We need the base frame of a wheeled chip extractor, 4,000 a year. Measure forward from the axle's centreline, up from the floor, and sideways from the middle.

- Axle: 18 mm round, 75 up, welded to the frame's rear.
- Two side panels bear on the frame's outside at ±194. Their bolts run through welded-in sleeves, 14 mm outside, at 105 and 254 forward, 117 up.
- A tray fits inside, its faces at ±172. Three 4.8 mm tapping screws a side sit at 410 and 545 forward, 117 up, and at 675 forward, 80 up.
- Two rubber feet clasp a 22 mm round bar, 785 forward and 32 up. They are centred at ±88, each with a 6.3 mm tapping screw from below.

Machine, hose and full sack weigh 360 N together; take it all at mid-span. The workshop is dry but unheated.

The panels and the tray leave 22 mm between them, and the feet want a 22 mm bar. One round tube can therefore be both rails and the front bar. I use S235 steel with a 1.5 mm wall, bent six times at a 66 mm radius. That is three diameters, and one radius serves every bend. The front bar stays straight for 117 mm either side of the middle, so the feet sit clear of the bends.

Each rail carries 360 x 785 / 8 = 35 Nm. The weakest section is at a 14 mm sleeve hole, where the modulus is about 390 mm³. That gives 91 MPa against a yield of 235.

The 18 mm axle holes are centred on the tube's ends, which leaves half-round saddles that locate the axle for welding. The screws cut their own threads in 3.8 and 5 mm holes. Powder coat goes on after welding.

The model, in OpenSCAD:

```openscad
// Frame. x runs forward from a point 395 mm ahead of the axle's centreline, y sideways from the middle, z up from the floor.

$fn = 96;

TUBE_D = 22;
TUBE_T = 1.5;
TUBE_BEND = 66;
RAIL_Y = 183;
RAIL_Z = 117;
RAIL_X = [-345, 195];
FRONT_X = 390;
FRONT_Z = 32;
FOOT_Y = 88;
AXLE_X = -395;
AXLE_D = 18;
WHEEL_D = 150;
PANEL_BOLTS = [-290, -141];
SLEEVE_D = 14;
TRAY_SCREWS = [15, 150, 280];
SLOPE = (RAIL_Z - FRONT_Z) / (FRONT_X - RAIL_X[1]);
PANEL_Y = RAIL_Y + TUBE_D / 2;
TRAY_Y = RAIL_Y - TUBE_D / 2;
BEND_STEP = 3;  // degrees per facet along a bend
eps = 0.1;

function rail_z(x) = RAIL_Z - max(x - RAIL_X[1], 0) * SLOPE;

RAIL = [[AXLE_X, WHEEL_D / 2], [RAIL_X[0], RAIL_Z], [RAIL_X[1], RAIL_Z], [FRONT_X, FRONT_Z]];
FRAME_PATH = concat(
    [for (p = RAIL) [p[0], -RAIL_Y, p[1]]],
    [for (i = [len(RAIL) - 1 : -1 : 0]) [RAIL[i][0], RAIL_Y, RAIL[i][1]]]
);

function unit(v) = v / norm(v);

// Stations [point, tangent] around the bend at corner b, between a and c
function bend(a, b, c, r) =
    let (
        t = unit(b - a),
        t2 = unit(c - b),
        angle = acos(t * t2),
        inward = unit(t2 - (t * t2) * t),
        start = b - r * tan(angle / 2) * t,
        steps = ceil(angle / BEND_STEP)
    )
    [for (j = [0 : steps])
        let (w = angle * j / steps)
        [start + r * (sin(w) * t + (1 - cos(w)) * inward), cos(w) * t + sin(w) * inward]];

// Stations along the whole path, lengthened by extra at both ends
function stations(path, r, extra) =
    let (
        n = len(path),
        first = unit(path[1] - path[0]),
        last = unit(path[n - 1] - path[n - 2])
    )
    concat(
        [[path[0] - extra * first, first]],
        [for (i = [1 : n - 2]) each bend(path[i - 1], path[i], path[i + 1], r)],
        [[path[n - 1] + extra * last, last]]
    );

// Turns u, square to tangent t, along with t into t2
function carry(u, t, t2) = u - (u * t2) / (1 + t * t2) * (t + t2);

// Round bar along the path, which sets off square to y
module bar(d, extra = 0) {
    st = stations(FRAME_PATH, TUBE_BEND, extra);
    m = len(st);
    n = $fn;
    sides = [for (i = 0, u = [0, 1, 0];
                  i < m;
                  u = i + 1 < m ? carry(u, st[i][1], st[i + 1][1]) : u, i = i + 1) u];
    points = [for (i = [0 : m - 1])
        let (u = sides[i], v = cross(st[i][1], u))
        for (j = [0 : n - 1])
            st[i][0] + d / 2 * (cos(360 * j / n) * u + sin(360 * j / n) * v)];
    skin = [for (i = [0 : m - 2], j = [0 : n - 1])
        let (
            a = i * n + j,
            b = i * n + (j + 1) % n
        )
        each [[a, a + n, b + n], [a, b + n, b]]];
    ends = [
        [for (j = [0 : n - 1]) j],
        [for (j = [n - 1 : -1 : 0]) (m - 1) * n + j]
    ];
    polyhedron(points = points, faces = concat(skin, ends), convexity = 6);
}

// Drill that enters at the origin and runs up z
module drill(d, depth) {
    translate([0, 0, -eps])
        cylinder(d = d, h = depth + eps);
}

module frame_holes() {
    for (s = [-1, 1]) {
        translate([AXLE_X, s * PANEL_Y, WHEEL_D / 2])
            rotate([s * 90, 0, 0])
                drill(AXLE_D, TUBE_D + 2);
        translate([FRONT_X, s * FOOT_Y, FRONT_Z - TUBE_D / 2])
            drill(5, 5);
        for (x = PANEL_BOLTS)
            translate([x, s * PANEL_Y, RAIL_Z])
                rotate([s * 90, 0, 0])
                    drill(SLEEVE_D, TUBE_D + 2);
        for (x = TRAY_SCREWS)
            translate([x, s * TRAY_Y, rail_z(x)])
                rotate([-s * 90, 0, 0])
                    drill(3.8, 5);
    }
}

module frame() {
    difference() {
        bar(TUBE_D);
        bar(TUBE_D - 2 * TUBE_T, eps);
        frame_holes();
    }
}

frame();
```
